An M5 bolt clamps a plastic block to a 3 mm steel plate and must stay tight for weeks in the sea, though the plastic creeps. We want a part round the bolt that carries its 3 kN past the plastic.

From the plate's face as datum, the block's seat is 7.2 mm thick. A steel washer of 8 by 12 mm lies on top, under the nut. It should nip the plastic by 0.1 mm before the load passes into your part. Of the washer's 93 mm², at least 50 must stay on plastic.

The plate has a curved slot of 5.4 mm width under each bolt, so your part stands across a gap. At the plate the block has a recess of 10.4 mm diameter, 1 mm deep. Make it for 640 a year.

The length follows from the nip: 7.2 − 0.1 = 7.1 mm, with both ends faced since the load passes through them.

A body of 7 mm leaves the washer its plastic. With a bore of 5.3 mm its section is 16.4 mm², so the full 3 kN gives 183 MPa. That is below the yield of 316, about 205 MPa, but not by much, so the bolts need a torque wrench.

The slot decides the foot. A plain 7 mm end would rest on only about 5 mm² beside the slot, at some 600 MPa, and would sink in. A flange of 10 by 1 mm rests on 27 mm², at 110 MPa.

It is turned from stainless bar, the same metal as the plate, so the two don't corrode each other.

The part in FreeCAD (millimetres):

```python
"""Saddle bush. Its flange bears on the plate at z = 0, and the nut's washer comes down on its far end"""

import FreeCAD as App
import Part
from FreeCAD import Vector

NUT_SEAT = 7.2
BUSH_D = 7
BUSH_BORE = 5.3
BUSH_FLANGE_D = 10
BUSH_FLANGE_T = 1
BUSH_NIP = 0.1  # the washer squeezes the saddle onto the plate by this much before it meets the bush
BUSH_L = NUT_SEAT - BUSH_NIP

flange = Part.makeCylinder(BUSH_FLANGE_D / 2, BUSH_FLANGE_T)
barrel = Part.makeCylinder(BUSH_D / 2, BUSH_L)
bore = Part.makeCylinder(BUSH_BORE / 2, BUSH_L + 2, Vector(0, 0, -1))
bush = flange.fuse(barrel).cut(bore).removeSplitter()

result = bush
Part.show(result)
```
